- What it does: roof of a quadcopter's body and seat for its battery.
- It rests on eight M3 posts. From the body's centre (x left, y rear, mm) they stand at (±12.8, -63.5), (±12.5, -25.5), (±12.5, 24.5) and (±10, 63.5). M3 button-head screws hold it down; at the four rear posts their heads, 5.7 mm across, stand 1.65 mm above the plate.
- The battery, 450 g, is centred at y = 22 and held by two 20 mm straps that pass underneath. In an 8 g pull-out it presses with 35 N.
- An action camera's mount shares the four front screws and adds 12 N.
- A flight camera tilts up to 40° about an axis at y = -56, 11.5 mm below this plate's underside. Its lens is 14 mm across and reaches 16 mm from the axis.
- Mass counts here, high on the craft. Carbon sheet isn't available.
- Yearly need: 1,500.

At 40° the lens rises above the plate's underside, so the front is split into two prongs with an 18 mm notch between them. Each prong ends over a nose post.

The material is 7075-T6, 3 mm, milled. To save weight I mill the middle down to 1.5 mm from below, over 18.6 × 112 mm, and cut small windows inside that area. Outline and holes can be cut from that side too, in one set-up, and the top face itself stays flat. But the battery can't lie straight on it: the two screw heads at y = 24.5 stand 1.65 mm proud almost under its middle and would press into its soft cells, which can set them on fire. So I stick a firm foam pad, 3 mm thick, to the plate under the whole battery, with 7 mm holes round these heads. That leaves 1.35 mm of foam above them for the straps and the pull-out to squeeze. A battery longer than 77 mm also lies over the two heads at y = 63.5, and its pad gets the same holes there.

What remains at full depth is a rail along each edge, 4.7 mm wide between the inner posts. If the rails alone, less the chamfer on their lower edges, take the battery in the middle of their 50 mm span, the stress is 35 × 50 / 4 / 13.7 = 32 MPa, far below yield.

The edges swell a little at the inner posts to keep metal round the 3.2 mm holes. Between them the plate is 28 mm wide. The straps turn up round the lower side edges there and behind the rear inner posts. Left sharp, these edges could cut a strap, which would drop the battery, so a 0.5 mm chamfer runs round the whole lower outline, milled in the same set-up.

The part in FreeCAD (millimetres):

```python
"""Top plate."""

import math

import FreeCAD as App
import Part
from FreeCAD import Vector

PLATE_T = 3
NOSE_POST, FRONT_POST, REAR_POST, TAIL_POST = (12.8, -63.5), (12.5, -25.5), (12.5, 24.5), (10, 63.5)
M3_HOLE = 3.2  # the heads of the rear screws stand in 7 mm holes of the battery's foam pad
TOP_OUTLINE = [(7, -57), (9, -60), (9, -67.2, 3), (16.5, -67.2, 3.5), (16.5, -59), (13.8, -52, 6), (13.8, -37, 6), (16.4, -30), (16.4, -21), (14, -18),
               (14, 18), (16.2, 20.5), (16.2, 28.5), (14, 31), (14, 58.5), (15, 60), (15, 67.3)]
PLATE_R, WINDOW_R = 2, 0.85
TOP_WINDOWS = [[(2, -13), (2, -22.5), (4.5, -26.5), (6.8, -26.5), (6.8, -21.5), (3.9, -18), (3.9, -13)],
               [(4.4, -10), (8.4, -13.3), (8.4, -7)],
               [(2.3, 11.5), (4, 8.8), (7, 8.8), (7, 13.8), (4.3, 13.8)],
               [(2.8, 18), (6.3, 20), (6.3, 24), (2.8, 25.6)],
               [(1.8, 32.3), (4, 32.3), (4, 36), (7.8, 39.3), (7.8, 42.6), (5.6, 42.3), (1.8, 38.3)],
               [(2, 43), (6.5, 47.5), (3.9, 50.6), (3.9, 55), (2, 55)]]
TOP_CHEVRON = [(0, -35.5), (6.5, -32), (6.5, -28.5), (0, -31)]
TOP_RELIEF, RELIEF_DEPTH = [(9.3, -54), (9.3, 58)], 1.5  # lightens the top plate from below
STRAP_CHAMFER = 0.5  # round the lower outline, so that its edges don't cut the battery's straps


def both(*points):
    """Each place on the left and on the right."""
    return [(side * x, y) for x, y in points for side in (1, -1)]


def flipped(points):
    return [(-p[0], *p[1:]) for p in points]


def whole(half):
    """A symmetric outline from its left half."""
    return half + flipped([p for p in half[::-1] if p[0]])


def outline(points, radius=0):
    """A polygon with rounded corners; a point's third number is its own radius."""
    corners = rounded_corners(points, radius)
    edges = []
    for k, corner in enumerate(corners):
        if len(corner) == 3:
            edges.append(Part.Arc(*corner).toShape())
        edges.append(Part.LineSegment(corner[-1], corners[(k + 1) % len(corners)][0]).toShape())
    return Part.Face(Part.Wire(edges))


def rounded_corners(points, radius):
    """Start, middle and end of each corner's arc, or the corner itself where it stays sharp."""
    corners = []
    for k, point in enumerate(points):
        at, r = Vector(*point[:2]), point[2] if len(point) > 2 else radius
        back, on = Vector(*points[k - 1][:2]) - at, Vector(*points[(k + 1) % len(points)][:2]) - at
        a, b = Vector(back).normalize(), Vector(on).normalize()
        half = a.getAngle(b) / 2
        reach = r and min(r / math.tan(half), 0.9 * back.Length, 0.9 * on.Length)
        corners.append([at + a * reach, at + (a + b).normalize() * (reach * (1 - math.sin(half)) / math.cos(half)), at + b * reach] if reach > 0.01 else [at])
    return corners


INNER_POSTS = both(FRONT_POST, REAR_POST)


def plate(half, windows, holes):
    body = outline(whole(half), PLATE_R).extrude(Vector(0, 0, PLATE_T))
    cuts = [outline(window, WINDOW_R).extrude(Vector(0, 0, PLATE_T)) for window in windows]
    for diameter, places in holes.items():
        for x, y in places:
            cuts.append(Part.makeCylinder(diameter / 2, PLATE_T, Vector(x, y, 0)))
    return body.cut(cuts)


def paired(windows):
    return [side for window in windows for side in (window, flipped(window))]


TOP_PLATE = (TOP_OUTLINE, [*paired(TOP_WINDOWS), whole(TOP_CHEVRON)], {M3_HOLE: both(NOSE_POST, TAIL_POST) + INNER_POSTS})

part = plate(*TOP_PLATE)
part = part.cut(outline(whole(TOP_RELIEF), PLATE_R).extrude(Vector(0, 0, RELIEF_DEPTH)))
bottom = min(part.Faces, key=lambda f: f.CenterOfMass.z)
part = part.makeChamfer(STRAP_CHAMFER, bottom.OuterWire.Edges)

result = part
Part.show(result)
```
